A carriage is pulled up the front of a mast by a belt. If the controller fails, this part must halt it before it reaches the machinery at the top.

Datum: the corner where the mast's front upright meets the underside of the head plate.

- The upright's front face is 20 mm wide, with a slot of 6.2 mm opening up its middle for M5 slot nuts.
- The carriage's upper edge is 8 mm thick and passes 14 to 22 mm in front of that face.
- The edge must be stopped 54 mm below the head plate.
- The drive can push up with 950 N.
- The carriage and all that it carries, at most 50 kg, come up at up to 300 mm/s.
- The stop must not rely on friction in the slot.
- Dust and some mortar; 40 a year.

The push should go straight into the head plate, so the part is a short strut: 54 mm long, with its upper end against the plate and its lower end in the carriage's way. One M5 screw through a 5.5 mm hole at half length only keeps it in place, and takes none of the 950 N.

I saw it from 20 mm square aluminium bar, drill it and anodise it. The 20 mm matches the face of the upright. It also reaches 6 mm over the carriage's 8 mm edge, which gives a contact of 6 × 20 = 120 mm². That makes 950 / 120 = 8 MPa, so the steady push marks neither piece.

The blow is harder. 50 kg at 0.3 m/s bring 2.25 J; if the metal gives 0.5 mm in all, the force peaks at 2 × 2.25 / 0.0005 = 9000 N, or 75 MPa on the contact. Aluminium bears that, but the 0.5 mm is a guess. So before the batch is made, I run a loaded carriage into the first block at full speed, and look for marks on both pieces and for a head plate that has lifted.

CAD program (CadQuery, mm):

```python
"""Stop block. Butts against the head plate; its screw only holds it there.

The origin is the middle of the block; x points away from the upright and z up.
The upright's face is at x = -10 and the head plate at z = 27, so the datum corner is where these meet.
"""

import cadquery as cq

CLEAR = {3: 3.4, 4: 4.5, 5: 5.5, 6: 6.6, 8: 9, 10: 11, 12: 13.5, 14: 15.5}
LIFT_HIGH = 1840
HEAD_Z = 2012
STOP_BLOCK = 20
CARRIAGE_H = 236
STOP_BLOCK_L = HEAD_Z - LIFT_HIGH - CARRIAGE_H / 2

stop = (
    cq.Workplane("XY")
    .box(STOP_BLOCK, STOP_BLOCK, STOP_BLOCK_L)
    .faces(">X")
    .workplane(centerOption="CenterOfBoundBox")
    .hole(CLEAR[5])
)

result = stop
```
